Design the outer cover for a 150 mm drive wheel on a rental load carrier; it hides the wheel's bolts and takes scrapes from racks and door frames. From the hub's flat outer ring, 80 to 118 mm in diameter, as datum, a central boss stands 4 mm proud, six screw heads on a 46 mm circle reach 10 mm out, and the rim falls away by 5 mm between 118 and 130 mm diameter to meet the tyre. The hub offers five evenly spaced M4 threads on a 108 mm circle, the machine's widest point lies 22 mm out from the ring, and 400 are wanted a year for wet, gritty floors.

A cover that gets scraped should have no edge to catch, so its outside is a cone. It runs from a flat 92 mm face, 14 mm out from the hub's ring, back to a 138 mm rim. That keeps it 8 mm inside the machine's widest point.

The inside is hollowed to 11 mm, which clears the screw heads by 1 mm and leaves a 3 mm face. It rests flat on the hub between 88 and 118 mm diameter, and its lip reaches back 4 mm over the hub's sloping rim.

The five screws would stand out from the cone, so each sits in an 8 mm counterbore with 2.5 mm of metal under its head. Every surface but these seats is round, so the cap is turned from 6061 bar and the seats are milled.

The part in build123d (millimetres):

```python
"""Wheel cap. z runs outward along the axle from the machine's middle, so the hub's flat ring lies at z = 231."""

import math
from build123d import *

HUB_FACE = 231
CAP_PCD = 108
CAP_SEAT = 233.5
CAP_FACE = 245
CLEAR = {3: 3.4, 4: 4.5, 5: 5.5, 6: 6.6, 8: 9}
UP = (0, 0, 1)


def at(origin, z=UP, x=None):
    return Plane(origin, x_dir=x, z_dir=z).location


def circle_of(count, diameter, start=0):
    turns = [math.radians(start + 360 * k / count) for k in range(count)]
    return [(diameter / 2 * math.cos(a), diameter / 2 * math.sin(a)) for a in turns]


def level(points, z, way=UP):
    return [at((x, y, z), way) for x, y in points]


CAP_BOLTS = circle_of(5, CAP_PCD, 194)


def chamfered(profile):
    """A turned outline (r, z); a third number at a corner is its chamfer."""
    points = []
    for k, corner in enumerate(profile):
        here = Vector(*corner[:2])
        ends = [here + (Vector(*p[:2]) - here).normalized() * corner[2] for p in (profile[k - 1], profile[(k + 1) % len(profile)])] if len(corner) == 3 else [here]
        points += [(round(p.X, 3), round(p.Y, 3)) for p in ends]
    return points


def turned(profile):
    with BuildPart() as blank:
        with BuildSketch(Plane.XZ):
            Polygon(*chamfered(profile), align=None)
        revolve(axis=Axis.Z)
    return blank.part


CAP_PROFILE = [(0, CAP_FACE), (46, CAP_FACE), (69, 230), (69, 227), (64.5, 227), (59.5, HUB_FACE), (44, HUB_FACE), (38, CAP_FACE - 3), (0, CAP_FACE - 3)]
CAP_COUNTERBORE = 8

with BuildPart() as cap:
    add(turned(CAP_PROFILE))
    with Locations(*level(CAP_BOLTS, CAP_FACE)):
        CounterBoreHole(CLEAR[4] / 2, CAP_COUNTERBORE / 2, CAP_FACE - CAP_SEAT)

result = cap.part
```
